Background: the lid of a bench instrument and the lever that locks it both turn on one post at the rear. Axes: x from the centre, y from the instrument's rear, z from the post's foot; mm.

- Seat: flat, with a fence at y 20.55. Two M4 cap screws from above at x ±16.8, y 14.
- Lid: turns on 5 mm dowels at y 14, z 20, one from each side, through ears 56 apart inside.
- Lever: hub 33 wide on one 5 mm dowel, 55 long, at y 5.5, z 34.5, pushed in from the right. It swings 195° up and over to the rear. A 0.75 thick friction washer on each side of the hub is to be squeezed to 0.6.
- Two 12.7 rubber bumpers on the rear face at x ±20.5, z 9 stop the lever.
- The lid's flat cable, 25.4 wide, comes up through the seat at x 0, y 5.9, in a rubber grommet 28 x 3.2 that stands 2 above the seat. It runs up behind the lid's axis and over it, under the lever's hub, to the lid.
- Load, lid locked: the lever dowel is pushed 480 N back and 240 N down, the lid dowels 480 N forward and 350 N up.
- 1,500 a year, black, wiped with ethanol.

Both axes must be parallel and a fixed distance apart, so they belong in one piece of metal. The side view is constant across most of the width, which suits an extruded profile in 7075-T6, sawn, milled and anodised black.

The post is 55.4 mm wide, 0.3 mm clear of each lid ear. A gap 34.2 mm wide leaves two cheeks of 10.6 mm and squeezes the washers to 0.6 mm beside the hub. The cheeks narrow to about 6 mm at the neck, 7 mm below the lever dowel: 240 x 7/(10.6 x 6²/6) = 26 MPa from the backward push, about 30 MPa with the downward one, which a softer alloy would also carry.

The lid's bore crosses the line of the M4 screws. The lid dowels are therefore short and end before them. The screw heads sit in counterbores at z 23.5.

The long bore is 5.03 mm, with only the last 6 mm at 4.98 mm, so the dowel slides in by hand and is pressed only at the end. The rear face leans 6° where the bumpers stick. They are wider than the cheeks, so each overhangs the gap by about 3 mm; the other four fifths of its face sticks, and the lever presses it on.

CAD program (build123d, mm):

```python
"""Hinge post. x and y are the brief's; z is counted from the bench, so the post's foot lies at z 124."""

from math import radians, tan
from build123d import *

TOP_Z = 124
LID_PIN = (14, 144)
LEVER_PIN = (5.5, 158.5)
PIN_TIGHT = 4.98
PIN_FREE = 5.03
EYE_R = 4.6
BARREL_R = 6.5
HINGE_X = 27.7
GAP_X = 17.1
PRESS_LAND = 6  # a long pin is tight only at the far end of its bore
POST_LEAN, POST_FOOT_Y, POST_FRONT, POST_FACET, POST_SEAT_Z = 6, 5, LID_PIN[0] + BARREL_R, 3.5, 147.5
POST_NECK, POST_NECK_R = [(17, 149.6), (11.8, 151.5), (9.9, 159)], 7
POST_SCREWS, POST_BORES = [(-16.8, LID_PIN[0]), (16.8, LID_PIN[0])], (4.5, 7.5)
HIGH = (Align.CENTER, Align.CENTER, Align.MAX)
CUT = Mode.SUBTRACT


def raised(face, z0, z1, taper=0):
    """The face drawn from z0 to z1; it narrows on the way by the taper."""
    with BuildPart() as body:
        extrude(Pos(0, 0, z0) * face, abs(z1 - z0), dir=(0, 0, z1 - z0))
    sides = lambda solid: [f for f in solid.faces() if f.bounding_box().size.Z > 0.01]
    neutral = Plane((0, 0, z0), z_dir=(0, 0, z1 - z0))
    return Part([s.draft(sides(s), neutral, taper) for s in body.solids()]) if taper else body.part


def posts(places, d, z0, z1, taper=0):
    with BuildSketch() as face:
        with Locations(*places):
            Circle(d / 2)
    return raised(face.sketch, z0, z1, taper)


def across(profile, half_x=120, x=0):
    """A side profile (points or a face, in y and z) drawn across the product."""
    with BuildPart() as body:
        with BuildSketch(Plane.YZ.offset(x)):
            outline(profile) if isinstance(profile, list) else add(profile)
        extrude(amount=half_x, both=True)
    return body.part


def outline(points, mode=Mode.ADD):
    turn = sum(a[0] * b[1] - a[1] * b[0] for a, b in zip(points, points[1:] + points[:1]))
    return Polygon(*(points if turn > 0 else points[::-1]), align=None, mode=mode)


def near(shapes, *points):
    """Of these corners or edges, the nearest to each point."""
    return [min(shapes, key=lambda s: s.distance_to(p)) for p in points]


def pin_bore(place):
    """A pin slides in from the right and is pressed only over the last land."""
    with BuildPart() as bore:
        with Locations(Plane.YZ.offset(HINGE_X) * Pos(*place)):
            Cylinder(PIN_TIGHT / 2, 2 * HINGE_X, align=HIGH)
            Cylinder(PIN_FREE / 2, 2 * HINGE_X - PRESS_LAND, align=HIGH)
    return bore.part


def post_section():
    lean = tan(radians(POST_LEAN))
    with BuildSketch() as face:
        outline([(POST_FOOT_Y, TOP_Z), (POST_FRONT, TOP_Z), (POST_FRONT, LID_PIN[1]), *POST_NECK, (LEVER_PIN[0] - 2, LEVER_PIN[1] - 3), (POST_FOOT_Y + 24 * lean, TOP_Z + 24)])
        fillet(near(face.vertices(), POST_NECK[1]), POST_NECK_R)
        with Locations(LID_PIN):
            Circle(BARREL_R)
        with Locations(LEVER_PIN):
            Circle(EYE_R)
    return face.sketch


y, z = LID_PIN[0] - BARREL_R, LID_PIN[1] + BARREL_R
with BuildPart() as post:
    add(across(post_section(), HINGE_X))
    add(across([(-5, 120), (y, 120), (y, z - POST_FACET), (y + POST_FACET, z), (25, z), (25, 170), (-5, 170)], GAP_X), mode=CUT)
    add(posts(POST_SCREWS, POST_BORES[1], POST_SEAT_Z, z + 15), mode=CUT)
    add(posts(POST_SCREWS, POST_BORES[0], TOP_Z, z), mode=CUT)
    with Locations(Plane.YZ * Pos(*LID_PIN)):
        Hole(PIN_TIGHT / 2)
    add(pin_bore(LEVER_PIN), mode=CUT)

result = post.part
```
